This plate closes the top of a greased gear case in a robot's elbow and holds the motor. From the joint's axis, the gear room is 117 mm across, and a second, 64 mm wide, lies round the motor's axis 81 mm ahead. Four M6 screws pass down into the reducer at 67 mm radius, at ±70° and ±150°, with 6 mm pins at ±110°. The motor is 80 mm square with a 70 mm spigot, 6 mm long and ringed with an O-ring, and four M6 screws on a 90 mm circle. Its pinion's hub stands 8 mm above the case. A 53.9 mm cable tube rises on the joint's axis while the plate turns round it by ±150°. An O-ring in the tube's groove, 6 to 8.65 mm above the case, seals against the plate and keeps the grease in. A cable clamp holder sits over the tube, with M5 screws 38 mm to each side. The grease needs an M6 nipple and vent. Yearly need: 200.

The gears mesh properly only if the motor sits 81 mm from the axis. I mill both bores and the two dowel holes in one piece of 6061-T6, so that the machine sets this distance and no fitter has to.

The plate is 15 mm thick: 6 mm for the motor's spigot, 8 mm for the pinion's hub and 1 mm between them. The 70 mm bore has a 1 mm lead-in, so its edge doesn't cut the O-ring. The tube's bore is 54.4 mm, a quarter of a millimetre clear all round. The tube's O-ring closes this gap, and a 0.5 mm lead-in on the underside lets it in. Between the two bores 18.8 mm of metal remains.

The outline is round behind and tapers to a nose 110 mm wide, which covers both gear rooms and the motor's flange. The clamp holder's M5 threads are blind, so they open no way for the grease. The motor's M6 threads go right through, and the two nearer the tube open about half their width into the gear room. Grease would creep out past dry screws there, so all four go in with medium threadlocker, which seals their threads. Nipple and vent go into M6 threads behind the tube, where no motor stands over them.

CAD program (CadQuery, mm):

```python
"""Elbow motor plate."""

import math
import cadquery as cq

BOTH = (1, -1)
PITCH = {3: 0.5, 4: 0.7, 5: 0.8, 6: 1, 8: 1.25, 10: 1.5, 12: 1.75, 16: 2}  # ISO 261
CLEAR = {3: 3.4, 4: 4.5, 5: 5.5, 6: 6.6, 8: 9, 10: 11, 16: 18}  # ISO 273
LEAD_IN, SEAL_LEAD_IN = 0.5, 1


def polar(r, angle):
    return r * math.cos(math.radians(angle)), r * math.sin(math.radians(angle))


def circle_of(pcd, count, start=0):
    return [polar(pcd / 2, start + 360 * k / count) for k in range(count)]


def mirrored(*points):
    return [(a, s * b) for a, b in points for s in (BOTH if b else (1,))]


TUBE_D = 54  # nominal: the tube itself is 0.1 smaller
CLAMP_SCREWS = mirrored((0, 38))
CLAMP_SCREW, CLAMP_THREAD = 5, 9
GREASE_AT, VENT_AT = mirrored((-45, 12))
MODULE = 1.5
GEAR_TEETH = 72
PINION_TEETH = 36
MOTOR_X = MODULE * (GEAR_TEETH + PINION_TEETH) / 2
GEAR_CASE = (76, 136, 55, 12)
MOTOR_PLATE_T, TUBE_GAP = 15, 0.4
GEAR_CASE_SCREWS, GEAR_CASE_DOWELS = [polar(67, a) for a in (70, 150, -150, -70)], [polar(67, a) for a in (110, -110)]
SERVO_SPIGOT, SERVO_PCD, SERVO_SCREW = 70, 90, 6


def motor_bolts(x=0):
    return [(x + u, v) for u, v in circle_of(SERVO_PCD, 4, 45)]


def pear(r, front, half, corner):
    """Round behind the axis, tapering to a square nose with round corners."""
    cx, cy = front - corner, half - corner
    angle = math.degrees(math.atan2(cy, cx) + math.acos((r - corner) / math.hypot(cx, cy)))
    (ax, ay), (bx, by) = polar(r, angle), polar(corner, angle)
    return (
        cq.Workplane("XY")
        .moveTo(ax, ay)
        .threePointArc((-r, 0), (ax, -ay))
        .lineTo(cx + bx, -cy - by)
        .tangentArcPoint((front, -cy), relative=False)
        .lineTo(front, cy)
        .tangentArcPoint((cx + bx, cy + by), relative=False)
        .close()
    )


tube_bore = TUBE_D + TUBE_GAP

plate = pear(*GEAR_CASE).extrude(MOTOR_PLATE_T)

# bores with a lead-in at the mouth: the tube from below, the motor spigot from above
plate = plate.faces("<Z").workplane(origin=(0, 0, 0)).cskHole(tube_bore, tube_bore + 2 * LEAD_IN, 90)
plate = (
    plate.faces(">Z")
    .workplane(origin=(0, 0, MOTOR_PLATE_T))
    .pushPoints([(MOTOR_X, 0)])
    .cskHole(SERVO_SPIGOT, SERVO_SPIGOT + 2 * SEAL_LEAD_IN, 90)
)

plate = (
    plate.faces(">Z")
    .workplane(origin=(0, 0, MOTOR_PLATE_T))
    .pushPoints(GEAR_CASE_SCREWS)
    .hole(CLEAR[6])
    .pushPoints(GEAR_CASE_DOWELS)
    .hole(6)
    .pushPoints(CLAMP_SCREWS)
    .hole(CLAMP_SCREW, CLAMP_THREAD)
    .pushPoints(CLAMP_SCREWS)
    .hole(CLAMP_SCREW - PITCH[CLAMP_SCREW], CLAMP_THREAD + 3 * PITCH[CLAMP_SCREW])
    .pushPoints([GREASE_AT, VENT_AT])
    .hole(6)
    .pushPoints(motor_bolts(MOTOR_X))
    .hole(SERVO_SCREW)  # two open into the gear room: medium threadlocker seals the screws
)

result = plate
```
